- Job: tells a reflective light sensor when a dosing drive is at home or below it.
- Carried on the top end of an M2 steel screw that travels but does not turn. Datum: that end, at home.
- The sensor looks at it from the front, from a circuit board 6.8 mm ahead of the screw's axis. The reflecting face must begin 4.5 mm below the datum and stay in view while the screw moves 3.5 mm further down. Above home it must be out of the sensor's view.
- The screw also rises 16.5 mm.
- It moves in a channel 12 mm wide, whose back wall is 2.1 mm behind the axis.
- No load beyond its own weight and the jolts of handling. Dry, 5 to 40 °C.
- 20,000 a year, fitted from above once the screw is in its drive.

The part is a small white reflector that must stay put on a thread. White acetal needs no paint, and injection moulding gives reflector and hub in one piece.

The vane is 11 mm wide, which leaves 0.5 mm on each side of the channel and offers the sensor a broad face. It is 5.5 mm high: after the 3.5 mm of travel below home, 2 mm still stands above the sensing line. At 1.4 mm thick it is stiff enough to handle.

The hub, 3.7 mm across, clears the back wall by 0.25 mm. Its blind hole is tight enough for the thread's crests to bite into it, so that no glue or nut is needed. The crests of an M2 thread to the usual tolerance 6g measure 1.89 to 1.98 mm, so in a hole of 1.91 mm the smallest would sit 0.02 mm loose. The hole is therefore 1.8 mm wide, which gives a bite of 0.09 to 0.18 mm across the diameter. The hole is 4.5 mm deep. Pressed until it bottoms, the flag puts its own lower edge on the sensing line without a gauge. A 2.2 mm mouth lets it start straight on the screw.

CAD program (CadQuery, mm):

```python
"""Home flag, upright, front toward -Y. The origin is on the screw's axis at the flag's lower edge, 4.5 mm below the screw's top end."""

import cadquery as cq

DRAFT = 0.6
LEAD_D = 2
FLAG, FLAG_HUB, FLAG_SEAT = (11, 1.4, 5.5), 3.7, 4.5


def spin(*profile):
    """Revolves an outline of (r, z) about Z."""
    return cq.Workplane("XZ").polyline(profile).close().revolve(360, (0, 0), (0, 1))


flag = (
    cq.Workplane("XY")
    .rect(*FLAG[:2])
    .extrude(FLAG[2], taper=DRAFT)
    .union(spin((0, 0), (FLAG_HUB / 2, 0), (FLAG_HUB / 2 - 0.06, FLAG[2]), (0, FLAG[2])))
    .cut(spin((0, 0), (LEAD_D / 2 + 0.1, 0), (LEAD_D / 2 - 0.1, 0.3), (LEAD_D / 2 - 0.1, FLAG_SEAT), (0, FLAG_SEAT)))  # press fit on the thread's crests, even the smallest to 6g
)

result = flag
```
